One stand-off is to serve two places in a machine, so that only one kind has to be stocked.

1. Four hold two belt guards off their steel plates. The guard is a 2 mm sheet lid with a rim 32 mm high outside, which should just meet the plate. Shaft ends stand 28 mm proud of the plate under it. An M6 screw passes through each stand-off and may be tightened to 9 kN.
2. Two sit inside the front door, between a 6 mm plastic pane and a knob 22 mm across with an M6 stud. They are in sight, and get dust, paste and wiping. They must not stand out beyond the knob.

Annual quantity: 72.

The guard sets the length. A 32 mm rim less its 2 mm sheet leaves 30 mm, which also clears the shaft ends by 2 mm.

The door sets the material: it has to stay clean under paste and wiping without a coating. I take stainless 303, which cuts freely, and turn the spacer from 16 mm bar in one clamping. The bar's own diameter stays as it is, and is narrower than the 22 mm knob.

The bore is 6.6 mm, so an M6 screw or stud drops through. Both outer edges have a 0.5 mm chamfer, which keeps a sharp rim off the plastic pane. That leaves an end face 15 mm across, with 142 mm². At 9 kN it sees 63 MPa, far below what the steel takes.

The model, in CadQuery:

```python
"""Spacer."""

import cadquery as cq

SPACER_L = 30
CLEARANCE = {2: 2.4, 2.5: 2.9, 3: 3.4, 4: 4.5, 5: 5.5, 6: 6.6, 8: 9, 10: 11, 12: 13.5}

result = (
    cq.Workplane("XY")
    .circle(16 / 2)
    .extrude(SPACER_L)
    .edges("%CIRCLE")
    .chamfer(0.5)
    .faces(">Z")
    .workplane(origin=(0, 0, SPACER_L))
    .hole(CLEARANCE[6])
)
```
